- Keeps a cable harness from chafing on the steel sleeve that leads it through a robot's turntable.
- Datum: top face of the sleeve, 88 mm across. The sleeve is 247 mm long, with a plain 70 mm bore, and turns with the robot.
- Harness: nine lines in a bundle about 48 mm across. It hangs free, twists by up to 185° each way and comes in at a slant from below.
- The liner goes in from above once the sleeve is in place, and must not work its way down.
- Neither oil nor grease may be used near the cables.
- Quantity: 500 a year.

Cables that twist against a dry wall need a slippery one, so the liner is acetal. I turn it from tube and leave its 60 mm bore as extruded; the bundle then has 6 mm of room all round.

The steel edges at the sleeve's ends would do the most harm. The liner stands out 10 mm at both, which makes it 267 mm long, and each mouth flares from 60 to 67 mm at 20°.

Only the top 25 mm is a press fit, 70.1 mm in the 70 mm bore, with a short taper to start it. The rest is 69 mm and slides in by hand. A tight fit over the full length would only make it harder to push home. Above the sleeve a collar of 78 mm rests on the steel, so the liner can't creep down.

CAD program (CadQuery, mm):

```python
"""Sleeve liner. Z points up, and the sleeve's top face lies at z = 452."""

import math
import cadquery as cq

LEAD = 0.6  # lead-in chamfer
SEAL_LEAD = 20
TIGHT = 0.1  # on a shaft that is pressed in
SLEEVE_D, SLEEVE_BORE, SLEEVE_FROM, SLEEVE_TOP, SLEEVE_GRIP = 80, 70, 205, 446, 25  # steel sleeve through the turntable; SLEEVE_TOP is the underside of its collar
SLEEVE_COLLAR, LINER_BORE, LINER_MOUTH, LINER_OUT = (88, 6), 60, 67, 10  # the liner keeps the harness off the steel, and stands out at both ends

SLEEVE_END = SLEEVE_TOP + SLEEVE_COLLAR[1]
LINER_FROM, LINER_TO = SLEEVE_FROM - LINER_OUT, SLEEVE_END + LINER_OUT

body_r = (SLEEVE_BORE - 1) / 2
seat_r = (SLEEVE_BORE + TIGHT) / 2
seat_lead_r = (SLEEVE_BORE - 0.5) / 2
head_r = (SLEEVE_D - 2) / 2
bore_r, mouth_r = LINER_BORE / 2, LINER_MOUTH / 2
seat_from = SLEEVE_END - SLEEVE_GRIP
slope = math.tan(math.radians(SEAL_LEAD))
mouth_depth = (mouth_r - bore_r) / slope
seat_lead = (seat_r - seat_lead_r) / slope

result = (
    cq.Workplane("XZ")
    .polyline([
        # outside
        (body_r - LEAD, LINER_FROM),
        (body_r, LINER_FROM + LEAD),
        (body_r, seat_from),
        (seat_lead_r, seat_from),  # lead-in of the seat
        (seat_r, seat_from + seat_lead),
        (seat_r, SLEEVE_END),
        (head_r, SLEEVE_END),
        (head_r, LINER_TO - LEAD),
        (head_r - LEAD, LINER_TO),
        # upper mouth
        (mouth_r, LINER_TO),
        (bore_r, LINER_TO - mouth_depth),
        # lower mouth
        (bore_r, LINER_FROM + mouth_depth),
        (mouth_r, LINER_FROM),
    ])
    .close()
    .revolve(360, (0, 0, 0), (0, 1, 0))
)
```
